When a small gripper opens, its piston rod has to draw a push rod back without forcing it sideways. This part is the hook between them.

Measured back from the piston rod's end face:

- The piston rod has an M4 thread 12 mm long. A thin M4 nut, 2 mm thick, sits on it behind this part.
- The push rod has a T-slot 8.0 mm wide from 0 to 2.2 mm, then a mouth 6.2 mm wide to 4.5 mm, where it ends.
- The piston rod's end pushes on the slot's floor directly, so this part may not stand in front of it.
- It must be free to shift 0.3 mm to either side and must not bind lengthwise.
- Everything moves in a 10.8 mm bore.
- Pull: up to 66 N at 10 bar. Greased surroundings. 200 a year.

The load is small and the shape is round with a place for a spanner, so I turn it from 8 mm hexagon bar in free-cutting steel, tap it M4 right through and blacken it.

The flange is 7.4 mm round and 2.0 mm long, which leaves 0.3 mm to each side and 0.2 mm lengthwise in the T-slot. The neck is 5.6 mm, with the same 0.3 mm in the mouth. It is 3 mm long, so the hexagon starts 0.5 mm behind the push rod's end.

The last 3 mm stay hexagonal, to hold the collar while the thin nut is jammed against it. The corners measure 9.2 mm and pass in the 10.8 mm bore. Collar and nut together take 10 of the 12 mm of thread.

Between thread and neck the wall is 0.8 mm, or 12 mm² in all; 66 N gives 5.5 MPa.

CAD program (CadQuery, mm):

```python
"""Rod collar. Tapped through and jammed by the rod nut; its flange only draws the push rod back."""

from math import sqrt
import cadquery as cq

EDGE = 0.3  # broken edges and lead-ins
ROD_D = 4
FLANGE_D, FLANGE_L, SLEEVE_D, SLEEVE_L, ROD_COLLAR_AF, ROD_COLLAR_L = 7.4, 2, 5.6, 3, 8, 8

flange, sleeve, face, hexagon = FLANGE_D / 2, SLEEVE_D / 2, ROD_COLLAR_AF / 2, -FLANGE_L - SLEEVE_L
corner = ROD_COLLAR_AF / sqrt(3) + EDGE
turned = (
    cq.Workplane("XY")
    .polyline([(0, ROD_D / 2), (0, flange - EDGE), (-EDGE, flange), (-FLANGE_L, flange), (-FLANGE_L, sleeve), (hexagon, sleeve),
               (hexagon, corner), (corner - face + EDGE - ROD_COLLAR_L, corner), (-ROD_COLLAR_L, face - EDGE), (-ROD_COLLAR_L, ROD_D / 2)])
    .close()
    .revolve(360, (0, 0, 0), (1, 0, 0))
)
collar = (
    cq.Workplane("YZ")
    .polygon(6, 2 * ROD_COLLAR_AF / sqrt(3))
    .extrude(-ROD_COLLAR_L)
    .intersect(turned)
)

result = collar
```
